Design the bracket on top of a robot's neck, about which the head nods. The datum is the nodding axis, midway between left and right.

1. Below: a neck post with its top face 32 mm under the axis, 44 mm across. It has a 22 mm pilot, 2.5 mm high, through which cables rise, and four M4 screws on a 33 mm circle.
2. Left: a servo with its front face 57 mm out. Its 26 mm horn, on the axis, points outward; its M3 threads lie 20 and 39 mm behind the axis, 12 mm above and below.
3. Right: a pivot on an M5 screw along the axis, its foot 60 mm out.
4. Underneath: a shield with two 2.9 mm screws, 38 mm left and right.
5. The head's own bracket swings past 62 mm out on both sides.
6. Loads: 4.5 N m from the servo, and 50 N sideways at the axis. Indoors; 100 a year.

Three faces at right angles, at 100 a year, make a bent U: 3 mm sheet of 5052-H32 aluminium, laser cut, which bends without cracking at a 3 mm inner radius.

The cheeks' inner faces stand at 57 mm and the outer ones at 60, so the servo bolts to the inside and the pivot to the outside, with 2 mm left to the swinging bracket. The left cheek runs back to 46 mm to reach all four servo screws, and has a 28 mm hole for the horn. The right one only tapers up to the pivot, where a clinched M5 nut fits a 6.4 mm hole; the sheet is too thin for a good thread.

The base is 48 mm deep, a little more than the post. A 22.2 mm hole centres it on the pilot. If one cheek took the whole side load, its root would see 50 × 32 / 72 = 22 MPa.

The model, in build123d:

```python
"""Yoke. Its origin is on the tilt axis. The left cheek holds the servo, the right one the pivot."""

import math
from build123d import *

SIDES = (1, -1)
UP = (0, 0, 1)
FRONT = (0, -1, 0)
UNDER = (Align.CENTER, Align.CENTER, Align.MAX)
CLEAR = {2.2: 2.4, 2.9: 3.2, 3: 3.4, 4: 4.5, 5: 5.5, 6: 6.6}  # clearance holes


def sin(angle):
    return math.sin(math.radians(angle))


def cos(angle):
    return math.cos(math.radians(angle))


def at(origin, z_dir=UP, x_dir=None):
    return Plane(origin=origin, x_dir=x_dir, z_dir=z_dir).location


def grid(x, y, centre=(0, 0)):
    return [(centre[0] + i * x / 2, centre[1] + j * y / 2) for i in SIDES for j in SIDES]


def ring(d, count=4, start=45, centre=(0, 0)):
    return [(centre[0] + d / 2 * cos(start + k * 360 / count), centre[1] + d / 2 * sin(start + k * 360 / count)) for k in range(count)]


def paired(*points):
    return [(side * x, y) for side in SIDES for x, y in points]


PLATE_T = 3
FLANGE_D = 44
NECK_SCREWS = ring(33)
NECK_PILOT = 22
HORN_D = 26
SERVO_SCREWS = grid(19, 24, (-29.5, 0))
YOKE_DROP = 32
YOKE_X = 57
SHIELD_SCREWS = paired((38, 0))


def holes(points, d):
    """Round holes in the open sketch."""
    with Locations(*points):
        Circle(d / 2, mode=Mode.SUBTRACT)


def bore(places, d, depth, above=0):
    """Holes that go down from each place."""
    with Locations(*[place * Pos(0, 0, above) for place in places]):
        Cylinder(d / 2, depth + above, align=UNDER, mode=Mode.SUBTRACT)


def spots(points, z=0, frame=Location(), down=False):
    return [frame * Pos(x, y, z) * Rot(180 * down, 0, 0) for x, y in points]


def bend(plane, root, heading, width, angle, t, r=None):
    """A bend of inner radius r, or else t, on the edge at root of a sheet that lies on plane. Gives the plane of the flange, with y leading away from the bend."""
    edge = Plane(plane.location * Pos(*root) * Rot(0, 0, heading - 90))
    axis = Axis(edge.origin + edge.z_dir * (t + (r or t) if angle > 0 else -(r or t)), edge.x_dir * (1 if angle > 0 else -1))
    with BuildSketch(Plane(edge.origin + edge.z_dir * t / 2, edge.x_dir, -edge.y_dir)) as cut:
        Rectangle(width, t)
    revolve(cut.sketch, axis, abs(angle))
    return Plane(Vertex(*edge.origin).rotate(axis, abs(angle)).center(), edge.x_dir, edge.z_dir.rotate(Axis((0, 0, 0), axis.direction), abs(angle)))


def outline(points, mode=Mode.ADD):
    """A polygon in the open sketch; a third number rounds that corner."""
    with BuildSketch(mode=Mode.PRIVATE) as shape:
        corners = [p[:2] for p in points]
        turn = sum(a[0] * b[1] - a[1] * b[0] for a, b in zip(corners, corners[1:] + corners[:1]))
        Polygon(*corners[::1 if turn > 0 else -1], align=None)
        for x, y, r in (p for p in points if len(p) > 2):
            fillet(shape.vertices().sort_by_distance((x, y, 0))[0], r)
    add(shape.sketch, mode=mode)


def drawn(plane, points):
    """Points of the side view (y, z) as a sketch on plane sees them."""
    seen = [plane.to_local_coords(Vector(plane.origin.X, *p[:2])) for p in points]
    return [(q.X, q.Y, *p[2:]) for q, p in zip(seen, points)]


TILT_SERVO = at((YOKE_X, 0, 0), (1, 0, 0), FRONT)  # in the head

base, half, width = Plane.XY.offset(-YOKE_DROP), YOKE_X - PLATE_T, FLANGE_D + 4
root = 2 * PLATE_T - YOKE_DROP
with BuildPart() as yoke:
    with BuildSketch(base):
        Rectangle(2 * half, width)
        holes([(0, 0)], NECK_PILOT + 0.2)
        holes(NECK_SCREWS, CLEAR[4])
        holes(SHIELD_SCREWS, CLEAR[2.9])
    extrude(amount=PLATE_T)
    for side, cheek in ((1, [(width / 2, root + 4), (46, root + 8, 4), (46, 20, 4), (-width / 2, 20, 12)]), (-1, [(width / 2, root + 8), (10, 12, 8), (-10, 12, 8), (-width / 2, root + 8)])):
        flange = bend(base, (side * half, 0), 90 - 90 * side, width, 90, PLATE_T)
        with BuildSketch(flange):
            outline(drawn(flange, [(-width / 2, root), (width / 2, root), *cheek]))
        extrude(amount=PLATE_T, dir=flange.z_dir)
    bore(spots([(0, 0)], PLATE_T, TILT_SERVO), HORN_D + 2, PLATE_T)
    bore(spots(SERVO_SCREWS, PLATE_T, TILT_SERVO), CLEAR[3], PLATE_T)
    bore([at((-YOKE_X, 0, 0), (1, 0, 0))], 6.4, PLATE_T)  # self-clinching nut M5

result = yoke.part
```
